Each arm of a spraying drone folds about one pin, and we fit 6,000 of these pins a year.

Measured from the middle of the hinge along the pin's axis: the fixed ears run from 14.2 to 18.4 mm on both sides, and the arm's two knuckles sit inside them, with outer faces at 14 mm. All four holes are reamed to 5 mm in glass-filled nylon. Round each outer hole there is a flat eye 13 mm across.

At full thrust the pin carries 590 N crosswise, shared by the two ears. The arm turns 75° by hand, a few times a day. The pin must not creep out under vibration, must not squeeze the ears together, and has to come out with common hand tools when an arm is changed in the field. It is exposed to fertiliser and spray.

Fertiliser rules out plated steel, so the pin is stainless 304, passivated. At this volume it is headed from wire, which forms the 10 x 2 mm head without cutting it from thick bar. The head stays within the 13 mm eye.

The shank is 4.9 mm, to turn freely in the 5 mm holes. It is 37 mm long against 36.8 mm over the ears. A keeper screw and washer at the far end therefore tighten against the pin and leave the ears 0.2 mm free.

The keeper screw is set in thread lock and the pin turns freely, so with a plain round head the two would spin together and not come apart. A slot 1.4 mm wide and 1 mm deep is therefore sawn across the head before passivation. A screwdriver with a 1.2 mm blade holds the pin there while a 2 mm hex key undoes the screw.

The M3 thread for that screw is 7 mm deep and reaches past one shear plane, so that is the weakest section in shear. With a 3 mm hole, 11.8 mm² remain, and 295 / 11.8 = 25 MPa.

Bending loads the pin more. The knuckles are 4.2 mm thick, like the ears, so the forces on each side act 4.4 mm apart, and 295 x 4.4 = 1,300 N mm. At the knuckle's inner face the thread's 2.5 mm pilot hole leaves a section modulus of 10.8 mm³, and 1,300 / 10.8 = 120 MPa. Even soft 304 yields only at about 205 MPa, so the pin holds with a factor of 1.7.

The part in FreeCAD (millimetres):

```python
"""Hinge pin, along z from the underside of its head. The middle of the hinge is at z = 18.4."""

import FreeCAD as App
import Part
from FreeCAD import Vector

PIN_D = 5
KNUCKLE_Y, EAR_T, EAR_PLAY = 14, 4.2, 0.2
DOWN = Vector(0, 0, -1)

EAR_Y = KNUCKLE_Y + EAR_PLAY + EAR_T
PIN_L, PIN_HEAD, PIN_SHANK, PIN_THREAD = 2 * EAR_Y + 0.2, (10, 2), PIN_D - 0.1, 7
PIN_SLOT = (1.4, 1)  # width and depth, for a screwdriver with a 1.2 mm blade


def make_hinge_pin():
    r = PIN_SHANK / 2
    head = Part.makeCylinder(PIN_HEAD[0] / 2, PIN_HEAD[1], Vector(0, 0, -PIN_HEAD[1]))
    shank = Part.makeCylinder(r, PIN_L - 0.3)
    tip = Part.makeCone(r, r - 0.3, 0.3, Vector(0, 0, PIN_L - 0.3))
    pin = head.multiFuse([shank, tip]).removeSplitter()

    top = Vector(0, 0, PIN_L)
    pin = pin.cut(Part.makeCylinder(3 / 2, PIN_THREAD, top, DOWN))
    pin = pin.cut(Part.makeCylinder(2.5 / 2, PIN_THREAD + 2, top, DOWN))

    # the slot holds the pin while its keeper screw is turned
    length = PIN_HEAD[0] + 2
    width, depth = PIN_SLOT
    slot = Part.makeBox(length, width, depth, Vector(-length / 2, -width / 2, -PIN_HEAD[1]))
    return pin.cut(slot).removeSplitter()


result = make_hinge_pin()
Part.show(result)
```
